Fifty LEDs form two eyes in a toy robot's head, and this mask has to show each as a separate round dot and back up the window in front. Origin: head centre, face toward −y, z up, mm.

- LEDs: 3.5 × 2.8, fronts at y −39.9. Each eye is 5 × 5, pitch 5 across and 4.3 down, centred at (x, z) ±18.5, −3.5.
- Their board has two 2.3 locating holes at ±20, 10.1; its back is at y −36.4.
- Floor of the face: y −29, 2.2 thick; 2.6 × 8 screws come through it at ±12, ±24.5.
- Room: an oval of 96 × 64.
- Window: its inner face lies 2.1 below an egg of half axes 61.5 (x), 56 (y), 56 up, 49 down; each half axis is 2.1 shorter there. The egg's lower half is no ellipsoid: its section at x follows |y/(56 s)|^1.9 + |z/(49 s^0.9)|^1.9 = 1, with s = √(1 − (x/61.5)²). It has a tab at top centre, and takes a 110 N push.
- Dots must be visible from the side.
- 50,000 a year.

Black ABS, injection moulded, stops light leaking from one dot to the next, and the mould's pins form all fifty holes at once. The plate over the eyes is 1.5 mm thick and flat, 0.3 mm in front of the LEDs, so little light escapes sideways. Each hole is 2 mm across and flares to 3.1 mm at the front, so the dot can be seen at an angle.

Toward the edges the mask follows the window 0.05 mm behind it, and a skirt carries the push down to the floor of the face. At the top the flat plate lies too deep to reach the window, so a rib there backs its tab.

Two dowels of about 2 mm enter the board's holes and set the dots over the LEDs. With about 0.16 mm of play a side, they register the mask on the board itself and not through the play of the screws. Four bosses take the screws from behind, out of sight.

The part in build123d (millimetres):

```python
"""LED baffle. The black mask that backs the visor, with a hole for each dot; its skirt stands on the floor of the face."""

import math
from functools import cache
from build123d import *

DRAFT = 0.6
SLOPE = math.tan(math.radians(DRAFT))
REVEAL = 0.15  # the box that trims bosses and dowels ends this short of y = 0
RIB = 1.2
BIG_PILOT = 2.1
BIG_BOSS = 5.4
CORE_REACH = 10  # diameters
HEAD_X, HEAD_Y, HEAD_UP, HEAD_DOWN = 61.5, 56, 56, 49
CHIN_FULL, CHEEK = 1.9, 0.9  # the lower half is leaner than an ellipse under the face, and fuller toward the ears
FACE_X, FACE_Z, FACE_FLOOR = 50, 34, -29
BEZEL_W = 2.2
VISOR_X, VISOR_Z, VISOR_T, VISOR_PROUD = FACE_X - BEZEL_W - 0.15, FACE_Z - BEZEL_W - 0.15, 2.4, 0.3
TAB_W = 14
EYE_X, EYE_Z, DOT_X, DOT_Z, DOT_D = 18.5, -3.5, 5, 4.3, 2
DOTS = {(row, 5 * eye + column): (side * EYE_X + (column - 2) * DOT_X, (2 - row) * DOT_Z)
        for row in range(5) for eye, side in enumerate((-1, 1)) for column in range(5)}
LED_SIZE = (3.5, 2.8, 1.9)
LED_Y = -38
LED_GAP = 0.3
BAFFLE_T, BAFFLE_BLEND, DOT_FLARE = 1.5, 8, (3.1, 1.1)
BAFFLE_Y = LED_Y - LED_SIZE[2] - LED_GAP - BAFFLE_T
BAFFLE_SCREWS = [(x, z) for x in (-12, 12) for z in (-24.5, 24.5)]
LED_DOWELS = [(x, EYE_Z + 13.6) for x in (-20, 20)]
DOWEL_D = 2
PCB = 1.6


def across(y):
    """The sketch plane (x, z) at y; it extrudes toward -y."""
    return Plane.XZ.offset(-y)


def cone(x, z, d0, y0, d1, y1):
    return Solid.make_cone(d0 / 2, d1 / 2, abs(y1 - y0), Plane((x, y0, z), x_dir=(0, 0, 1), z_dir=(0, y1 - y0, 0)))


def post(x, z, d, tip, root):
    """A round boss or core along y, d across at its tip, with draft toward its root."""
    return cone(x, z, d, tip, d + 2 * SLOPE * abs(root - tip), root)


def block(x0, x1, z0, z1, tip, root):
    """A rib or core along y, of these sizes at its tip, with draft toward its root."""
    more = SLOPE * abs(root - tip)
    with BuildPart() as rib:
        with BuildSketch(Plane.YZ.offset(min(x0, x1) - 5)):
            Polygon((tip, z0), (root, z0 - more), (root, z1 + more), (tip, z1), align=None)
        extrude(amount=abs(x1 - x0) + 10, dir=(1, 0, 0))
        with BuildSketch(Plane.XY.offset(z0 - 5)):
            Polygon((min(x0, x1), tip), (min(x0, x1) - more, root), (max(x0, x1) + more, root), (max(x0, x1), tip), align=None)
        extrude(amount=z1 - z0 + 10, dir=(0, 0, 1), mode=Mode.INTERSECT)
    return rib.part


def pilot(x, z, d, mouth, floor):
    """A tapping screw's pilot hole with its lead-in; it has draft, and is d across halfway along the screw's grip."""
    core = cone(x, z, d + 2 * SLOPE * d, mouth, d + 2 * SLOPE * (d - abs(floor - mouth)), floor)
    return core.fuse(cone(x, z, d + 0.6, mouth, d - 0.2, mouth + math.copysign(0.4, floor - mouth)))


def boss(x, z, d, hole, tip, root=-60):
    """A screw boss, cored down to the wall that it stands on, or as far as its core pin may reach."""
    return post(x, z, d, tip, root).cut(pilot(x, z, hole, tip, tip - CORE_REACH * hole))


def oval(x, z, y0, y1, grow):
    """An elliptic prism of these half axes at y0; grow is its draft toward y1: 1 wider, -1 narrower, 0 none."""
    more = grow * SLOPE * abs(y1 - y0)
    with BuildPart() as prism:
        with BuildSketch(across(y0)):
            Ellipse(x, z)
        with BuildSketch(across(y1)):
            Ellipse(x + more, z + more)
        loft(ruled=True)
    return prism.part


def rooted(features, form):
    """Bosses and ribs, cut off where they run into the wall."""
    outside = Solid.make_box(300, 100, 400, Plane((-150, -100 - REVEAL, -150))).cut(form)
    return [solid for feature in features for solid in feature.cut(outside).solids()]


def egg(r, up, down, degrees, full=2):
    """A point of an egg's outline, so many degrees above its widest place; full is 2 for an elliptic lower half."""
    c, s = math.cos(math.radians(degrees)), math.sin(math.radians(degrees))
    if s >= 0:
        return r * c, up * s
    swell = (abs(c) ** full + abs(s) ** full) ** (-1 / full)
    return r * c * swell, down * s * swell


@cache
def skull(depth):
    """The head's egg, from ear to ear."""
    with BuildPart() as body:
        for station in range(-78, 79, 12):
            size = math.cos(math.radians(station))
            with BuildSketch(Plane.YZ.offset((HEAD_X - depth) * math.sin(math.radians(station)))):
                with BuildLine():
                    radii = size * (HEAD_Y - depth), size * (HEAD_UP - depth), size ** CHEEK * (HEAD_DOWN - depth)
                    Spline([egg(*radii, a, CHIN_FULL) for a in range(0, 360, 15)], periodic=True)
                make_face()
        loft()
    return body.part


@cache
def baffle_form(depth):
    """The baffle's dome, close behind the visor and flattened over the eyes."""
    with BuildPart() as form:
        add(skull(VISOR_T - VISOR_PROUD + 0.05 + depth))
        split(bisect_by=across(BAFFLE_Y + depth), keep=Keep.BOTTOM)
        fillet(form.faces().sort_by(Axis.Y)[0].edges(), BAFFLE_BLEND - depth)
    return form.part


def dot_holes():
    """A hole for each dot; it widens toward the visor, so that the dot is seen from the side too."""
    wide, deep = DOT_FLARE
    with BuildPart() as hole:
        with BuildSketch(Plane.XY):
            Polygon((0, BAFFLE_Y - 0.5), (wide / 2, BAFFLE_Y - 0.5), (wide / 2, BAFFLE_Y), (DOT_D / 2, BAFFLE_Y + deep),
                    (DOT_D / 2, LED_Y - 1), (0, LED_Y - 1), align=None)
        revolve(axis=Axis.Y)
    return [Pos(x, 0, EYE_Z + z) * hole.part for x, z in DOTS.values()]


skirt, tip = oval(VISOR_X + 0.15, VISOR_Z + 0.15, FACE_FLOOR, -60, -1), LED_Y + PCB + 0.8
with BuildPart() as baffle:
    add(skirt)
    add(baffle_form(0), mode=Mode.INTERSECT)
    # a rib behind the visor's upper tab, where the dome is flattened
    add(block(-TAB_W / 2, TAB_W / 2, VISOR_Z - 1.9, VISOR_Z - 1.9 + RIB, -50, BAFFLE_Y + 3) & skull(VISOR_T - VISOR_PROUD + 0.06))
    add(baffle_form(BAFFLE_T) & oval(VISOR_X - RIB, VISOR_Z - RIB, FACE_FLOOR + 1, -60, -1), mode=Mode.SUBTRACT)
    features = [boss(x, z, BIG_BOSS, BIG_PILOT, FACE_FLOOR) for x, z in BAFFLE_SCREWS]
    features += [post(x, z, DOWEL_D - 0.06, tip - 0.6, -60).fuse(cone(x, z, DOWEL_D - 0.06, tip - 0.6, DOWEL_D / 2, tip)) for x, z in LED_DOWELS]
    add(rooted(features, baffle_form(BAFFLE_T / 2)))
    add(dot_holes(), mode=Mode.SUBTRACT)

result = baffle.part
```
